A paper cup robot has two wobbly eyes, so 100,000 of these clear covers are needed a year. Each closes over a white PET disc 15 mm across and 0.4 mm thick, is heat-sealed to it round the edge, and keeps in a loose black pupil, 9.4 mm across and 0.3 mm thick. The pupil must slide about as the robot drives but never turn over or get out, even when a child presses or picks at the eye.

The cover has to be clear, thin and sealable to PET, so it is PET film too, 0.3 mm thick. Drawing it down hot over a simple tool suits such a shallow shape and costs far less in tooling than a moulding.

The blister is 13.8 mm across outside and 13.2 inside at its foot. That leaves the 9.4 mm pupil 1.9 mm to move each way from the middle, enough to be seen. Inside it is 2.5 mm high: the pupil lies loose, but at 9.4 mm across it cannot stand up and turn over.

Round the foot runs a flat flange, 0.6 mm wide, out to the disc's 15 mm edge, for the heat seal. The seam is narrow, so its strength against picking has to be tested.

The sides lean 5° to come off the tool, and the upper edge is rounded by 2 mm, which keeps the film from thinning at a corner and leaves nothing sharp.

The model, in build123d:

```python
"""Eye dome."""

from build123d import *

EYE_D = 15
EYE_FLANGE = 0.6
DOME_H = 2.8
DOME_R = 2
DOME_T = 0.3
STANDING = (Align.CENTER, Align.CENTER, Align.MIN)


def level(z):
    return Plane.XY.offset(z)


def discs(z, places, diameter):
    """Level circles at some places."""
    with BuildSketch(level(z)) as sketch:
        with Locations(*places):
            Circle(diameter / 2)
    return sketch.sketch


def make_eye_blister(inset=0):
    """The dome's outer shape, or what lies a depth inside it."""
    radius = EYE_D / 2 - EYE_FLANGE - inset
    with BuildPart() as blister:
        extrude(discs(0, [(0, 0)], 2 * radius), DOME_H - inset, taper=5)
        fillet(blister.edges().group_by(Axis.Z)[-1], DOME_R - inset)
    return blister.part


outside, inside = make_eye_blister(), make_eye_blister(DOME_T)
with BuildPart() as dome:
    Cylinder(EYE_D / 2, DOME_T, align=STANDING)
    add(outside)
    add(inside, mode=Mode.SUBTRACT)

result = dome.part
```
